Part of a compound gear near the motor end of a servo. It carries one wheel, runs on a fixed pin and drives the next wheel.

- Pin: hardened, 1.5 mm, m6.
- Space along the pin: 3.0 mm between two plastic thrust faces. Total end play about 0.2.
- Carried wheel: brass, 1.1 thick, 5.5 bore, at the lower end. It must never slip.
- Driven wheel: 32 teeth, module 0.3, 20°, no shift, 7.65 mm away. Its teeth start 1.7 mm above the lower thrust face and end at 2.8. Required reduction 1.7 to 1, within 2%.
- Torque 41 mN·m at the current limit, reversing; 6,200 rpm; greased for life.
- Yearly need: 100,000.

At 7.65 mm and module 0.3 the two gears share 51 teeth. The driven wheel has 32, which leaves 19 here and a reduction of 1.68. Nineteen teeth need no profile shift.

The bore is the bearing, at 6,200 rpm on a hard pin, so the part is of 16MnCr5 and case hardened. The bore is sized and burnished before that to 1.55 mm. The 0.05 of play leaves room for grease and for movement in the quench.

The toothed length is 1.7 mm. A turned-down end of 1.1 takes the wheel, and the total of 2.8 leaves 0.2 of end play.

The hob runs through both lengths. On the turned-down end, 5.56 across, it leaves short teeth that bite 0.03 a side into the wheel's 5.5 bore. They carry 41 / 2.75 = 15 N by shape, not by friction alone. The full teeth, 6.3 across, form the shoulder that squares the wheel. Small chamfers ease pin and wheel on.

CAD program (FreeCAD, mm):

```python
"""First pinion, drawn upside down: in the servo the stub and its wheel are at the lower end."""

import math
import FreeCAD as App
import Part
from FreeCAD import Vector

# Teeth
count = 19
module = 0.3
addendum = 1
pressure_angle = 20
backlash = 0.015  # off each tooth
tip_d = module * (count + 2 * addendum)
root_d = module * (count - 2.5)

STUB_GRIP, STUB_CHAMFER, BORE_LEAD_IN = 0.06, 0.1, 0.1

wheel_face = 1.1
pinion_face = 1.7
stub_d = 5.5
pin_d = 1.5
pin_play = 0.05  # the play on each pin leaves room for the quench, and for the pinion's bore to close under its wheel


def polar(radius, degrees):
    a = math.radians(degrees)
    return Vector(radius * math.cos(a), radius * math.sin(a), 0)


def gear_outline(tip_d):
    """Involute spur teeth, the first centred on +X."""
    angle = math.radians(pressure_angle)
    pitch_r, root_r, tip_r = module * count / 2, root_d / 2, tip_d / 2
    base_r = pitch_r * math.cos(angle)
    thickness = module * math.pi / 2 - backlash

    def half_width(r):
        roll = math.acos(min(base_r / r, 1))
        return math.degrees(thickness / (2 * pitch_r) + math.tan(angle) - angle - math.tan(roll) + roll)

    radii = [base_r, (base_r + tip_r) / 2, tip_r]
    pitch = 360 / count
    root_a = half_width(root_r)
    edges = []
    for centre in (k * pitch for k in range(count)):
        up = [polar(r, centre - half_width(r)) for r in radii]
        down = [polar(r, centre + half_width(r)) for r in reversed(radii)]
        root = [polar(root_r, centre + a) for a in (root_a, pitch / 2, pitch - root_a)]
        edges += [
            Part.LineSegment(polar(root_r, centre - root_a), up[0]).toShape(),
            Part.Arc(*up).toShape(),
            Part.Arc(up[-1], polar(tip_r, centre), down[0]).toShape(),
            Part.Arc(*down).toShape(),
            Part.LineSegment(down[-1], root[0]).toShape(),
            Part.Arc(*root).toShape(),
        ]
    return Part.Face(Part.Wire(edges))


def half_section(points):
    """The section of a round piece, from (diameter, z) corners."""
    # on -X, between two teeth, so that the seam does not split a tooth
    corners = [Vector(-d / 2, 0, z) for d, z in points]
    return Part.Face(Part.makePolygon(corners + corners[:1]))


def pinion_blank():
    """(diameter, z) up the outside; z = 0 is the shoulder, and the stub that takes the wheel lies above it."""
    stub = stub_d + STUB_GRIP
    return [(tip_d, -pinion_face), (tip_d, 0), (stub, 0), (stub, wheel_face - STUB_CHAMFER), (stub - 2 * STUB_CHAMFER, wheel_face)]


def pinion_bore():
    """(diameter, z) down the inside, with a lead-in at each end."""
    bore = pin_d + pin_play
    mouth = bore + 2 * BORE_LEAD_IN
    return [(mouth, wheel_face), (bore, wheel_face - BORE_LEAD_IN), (bore, -pinion_face + BORE_LEAD_IN), (mouth, -pinion_face)]


def make_pinion():
    """The teeth run on through the stub, where they bite into the wheel like a knurl."""
    blank = half_section(pinion_blank() + pinion_bore()).revolve(Vector(0, 0, 0), Vector(0, 0, 1), 360)
    length = pinion_face + wheel_face
    teeth = gear_outline(tip_d + 0.02).translated(Vector(0, 0, -length)).extrude(Vector(0, 0, 2 * length))
    return blank.common(teeth)


result = make_pinion()
Part.show(result)
```
